- Passes torque between two equal spur gears in a robot's wrist, so that both turn the same way.
- The two gears: module 2, 32 teeth, 20° pressure angle, 14 wide, axes 128 apart. This gear turns midway between them, in the same plane.
- It runs on one deep-groove ball bearing, 15 x 32 x 9, whose inner ring is fixed on a post. The gear must hold the outer ring both ways along the axis.
- The bearing goes in from the outer side, where the cover comes off.
- Peak torque 42 N m in either direction, up to 3,060 rpm.
- Closed housing with fluid grease.
- The workshop can hob and harden teeth but not grind them.
- One per machine, 60 machines a year.

With 64 to each neighbour and module 2, the gear must have 32 teeth and a 68 outside diameter. Peak torque puts 42 / 0.032 = 1,310 N on a tooth, and an idler's teeth bend both ways in every turn. Over the 14 width that is about 1,310 / (14 × 2 × 0.36) = 130 MPa at the root, well within case-hardened 16MnCr5.

The blank is turned, hobbed and hardened, and only the bore is ground. Because the flanks keep their hardening distortion, each tooth is cut 0.12 thin.

The bearing sits in a 32 bore made 0.011 tight. A lip 2 thick with a 28 opening stops it on the inner side, and a circlip in a 33.7 groove holds it on the other. Between groove and tooth root 12.6 of solid rim remains, so the groove does not weaken the teeth.

The model, in build123d:

```python
"""Idler gear."""

import math
from build123d import *

MODULE = 2
BACKLASH = 0.12
TRAIN_TEETH = 32
TRAIN_W = 14
SEATED = 0.011
ORIGIN = (0, 0)


def point(axis, level, u=0, v=0):
    """Across X the sizes are (y, z), across Y (x, z), across Z (x, y)."""
    return Vector({"X": (level, u, v), "Y": (u, level, v), "Z": (u, v, level)}[axis[-1]])


def across(axis, level):
    return {"X": Plane.YZ.offset(level), "Y": Plane.XZ.offset(-level), "Z": Plane.XY.offset(level)}[axis[-1]]


def polar(r, angle, centre=ORIGIN):
    return centre[0] + r * math.cos(math.radians(angle)), centre[1] + r * math.sin(math.radians(angle))


def disc(d, at=ORIGIN):
    return [(*at, d / 2)]


def rim(circles, grow=0):
    """A closed line that runs anticlockwise round circles (u, v, r) like a belt. r is negative in a hollow and 0 at a sharp corner."""
    circles = [(Vector(c[0], c[1]), (c[2] if len(c) > 2 else 0) + grow) for c in circles]
    if len(circles) == 1:
        return Wire.make_circle(circles[0][1], Plane(circles[0][0]))
    spans = []
    for (a, ra), (b, rb) in zip(circles, circles[1:] + circles[:1]):
        out = math.atan2((b - a).Y, (b - a).X) - math.acos((ra - rb) / (b - a).length)
        normal = Vector(math.cos(out), math.sin(out))
        spans.append((a + normal * ra, b + normal * rb, Vector(-normal.Y, normal.X)))
    edges = []
    for (start, end, heading), following in zip(spans, spans[1:] + spans[:1]):
        edges.append(Edge.make_line(start, end))
        if (following[0] - end).length > 1e-6:
            edges.append(Edge.make_tangent_arc(end, heading, following[0]))
    return Wire(edges)


def shape(circles, *holes):
    """A flat face inside one rim, less the holes."""
    return Face(rim(circles), [rim(h) for h in holes])


def prism(circles, axis, a, b):
    face = circles if isinstance(circles, Face) else shape(circles)
    return Solid.extrude(across(axis, a) * face, point(axis, b - a))


def half_section(profile):
    return Plane.XZ * Face(Wire.make_polygon([(d / 2, z) for d, z in profile]))


def spun(profile):
    """A solid about z from (diameter, z) points."""
    return Solid.revolve(half_section(profile), 360, Axis.Z)


def sleeve(d, bore, z0, z1):
    return spun([(bore, z0), (d, z0), (d, z1), (bore, z1)])


def less(first, *others):
    return first.cut(*others).clean()


FEATURES = []


def note(kind, **sizes):
    FEATURES.append(dict(kind=kind, **sizes))


def remove(*tools):
    add(list(tools), mode=Mode.SUBTRACT)


def clip_groove(clip, z):
    """For a circlip in a bore about z, which lies on that level."""
    bore, d, t = clip
    note("undercut", way="+Z", level=z, bore=bore, d=d, width=(width := round(t + 0.15, 2)))
    remove(prism(disc(d), "Z", z, z + width))


def turned(outside, inside=()):
    """The section to revolve: (diameter, z) along the outside and along the bore, both with z rising."""
    note("turn", outside=list(outside), inside=list(inside))
    return half_section([*outside, *(inside[::-1] or [(0, outside[-1][1]), (0, outside[0][1])])])


def stepped(z, *steps, inside=False, edge=0.5):
    """A row of (diameter, end z) steps from z on, with the standing edges broken."""
    way, points = -1 if inside else 1, []
    for k, (d, end) in enumerate(steps):
        first = k == 0 or way * (d - steps[k - 1][0]) > 2 * edge
        last = k == len(steps) - 1 or way * (d - steps[k + 1][0]) > 2 * edge
        points += [(d - 2 * way * edge, z), (d, z + edge)] if first and d else [(d, z)]
        points += [(d, end - edge), (d - 2 * way * edge, end)] if last and d else [(d, end)]
        z = end
    return points


def toothed(teeth):
    """An involute outline, 20 degrees, with a tooth on +x."""
    pitch, alpha = MODULE * teeth / 2, math.radians(20)
    base, tip, root = pitch * math.cos(alpha), pitch + MODULE, pitch - 1.25 * MODULE
    half = lambda r: math.degrees((math.pi * MODULE / 2 - BACKLASH) / (2 * pitch) + math.tan(alpha) - alpha - math.tan(a := math.acos(min(base / r, 1))) + a)
    low, edges = max(base, root + 0.3 * MODULE), []
    foot = half(low) + math.degrees(0.2 * MODULE / root)
    for k in range(teeth):
        at = lambda r, a: polar(r, 360 * k / teeth + a)
        for s in (-1, 1):
            edges += [Edge.make_line(at(root, s * foot), at(low, s * half(low))), Edge.make_three_point_arc(*(at(r, s * half(r)) for r in (low, pitch, tip)))]
        edges += [Edge.make_line(at(tip, -half(tip)), at(tip, half(tip))), Edge.make_line(at(root, foot), at(root, 360 / teeth - foot))]
    return Face(Wire(edges))


def hobbed(teeth, z0, z1):
    note("hob", teeth=teeth, z0=z0, z1=z1)
    remove(less(sleeve(MODULE * (teeth + 4), MODULE * (teeth - 3), z0, z1), prism(toothed(teeth), "Z", z0 - 1, z1 + 1)))


def gear_rim(teeth):
    return MODULE * (teeth + 2)


IDLER_LIP, IDLER_CLIP = 2, (32, 33.7, 1.2)  # its bearing lies between the lip and a circlip after DIN 472

with BuildPart() as part:
    revolve(turned([(gear_rim(TRAIN_TEETH), 0), (gear_rim(TRAIN_TEETH), TRAIN_W)], stepped(0, (28, IDLER_LIP), (32 - SEATED, TRAIN_W), inside=True, edge=0.3)))
    clip_groove(IDLER_CLIP, IDLER_LIP + 9)
    hobbed(TRAIN_TEETH, 0, TRAIN_W)

result = part.part
```
